- 4,000 a year are needed, one for each end of a robot's forearm tube.
- It joins the tube squarely to a flat bracket leg. Measure from the leg's face.
- Bracket leg: 1.9 mm thick and 25 mm wide with a round end. It has an 8 mm hole on the tube's axis and four 2.2 mm holes on a 16.8 mm circle.
- Tube: 12.7 mm outside, 10.9 mm drawn bore. It has one 3.2 mm hole through one wall, 8.5 mm from its end.
- The tube's end stands 2.5 mm off the bracket's face.
- Load: 1.1 N·m of bending in the vertical plane, and up to 0.47 N·m of twist if the hand jams.
- The tube must come off with a hex key.

The hub is round apart from its screw holes, so I turn it from 6061-T6 bar and drill it in a jig. A 7.85 mm pilot, 1.5 mm long, centres it in the bracket's hole, so the small screws don't have to.

The flange is 23 mm across and 2 mm thick. Two of its four holes are countersunk for M2 screws, set above and below the tube where the bending pulls. One screw then sees about 1,100 / (8.4 + 11.5) = 55 N. A pan head would pass the tube with only 0.05 mm to spare, which is why the heads are sunk.

The spigot is 10.65 mm across and 13 mm long, loose enough for a drawn bore that nobody has machined. An M3 thread crosses it 8.5 mm from the tube's end. Its screw pulls the spigot against the bore and takes up the play; a jammed hand puts about 470 / 5.9 = 80 N on it.

CAD program (CadQuery, mm):

```python
"""Tube hub."""

import cadquery as cq

M2_CLOSE = 2.2
PATTERN_BORE, PATTERN_R = 8, 8.4
TUBE_D = 12.7
TUBE_WALL = 0.9
TUBE_SCREW_X = 8.5
HUB_D, HUB_T, HUB_NECK_D, HUB_STAND = 23, 2, 12, 2.5
HUB_SINK_D = 4.5  # the hub screws are countersunk, so that the tube clears their heads
HUB_PILOT_D, HUB_PILOT_L = PATTERN_BORE - 0.15, 1.5  # in the L bracket's bore
SPIGOT_D, SPIGOT_L, HUB_BORE = TUBE_D - 2 * TUBE_WALL - 0.25, 13, 4  # the tube screw draws the spigot against the tube's raw bore
HUB_CHAMFER, SPIGOT_CHAMFER = 0.3, 0.6

flange = cq.Workplane("XY").circle(HUB_D / 2).extrude(HUB_T).faces("<Z or >Z").edges().chamfer(HUB_CHAMFER)
pilot = cq.Workplane("XY").circle(HUB_PILOT_D / 2).extrude(-HUB_PILOT_L).faces("<Z").edges().chamfer(HUB_CHAMFER)
neck = cq.Workplane("XY").circle(HUB_NECK_D / 2).extrude(HUB_STAND)
spigot = (
    cq.Workplane("XY")
    .workplane(offset=HUB_STAND)
    .circle(SPIGOT_D / 2)
    .extrude(SPIGOT_L)
    .faces(">Z")
    .edges()
    .chamfer(SPIGOT_CHAMFER)
)

hub = (
    flange.union(pilot)
    .union(neck)
    .union(spigot)
    .faces(">Z")
    .workplane(origin=(0, 0, 0))
    .hole(HUB_BORE)
    .copyWorkplane(cq.Workplane("XY", origin=(0, 0, HUB_T)))
    .polarArray(PATTERN_R, 0, 360, 2)
    .cskHole(M2_CLOSE, HUB_SINK_D, 90)
    .copyWorkplane(cq.Workplane("XY", origin=(0, 0, HUB_T)))
    .polarArray(PATTERN_R, 90, 360, 2)
    .hole(M2_CLOSE)
)

# M3 for the tube screw, through both walls
tube_screw = cq.Workplane("YZ", origin=(0, 0, HUB_STAND + TUBE_SCREW_X)).circle(1.5).extrude(HUB_D / 2, both=True)

result = hub.cut(tube_screw)
```
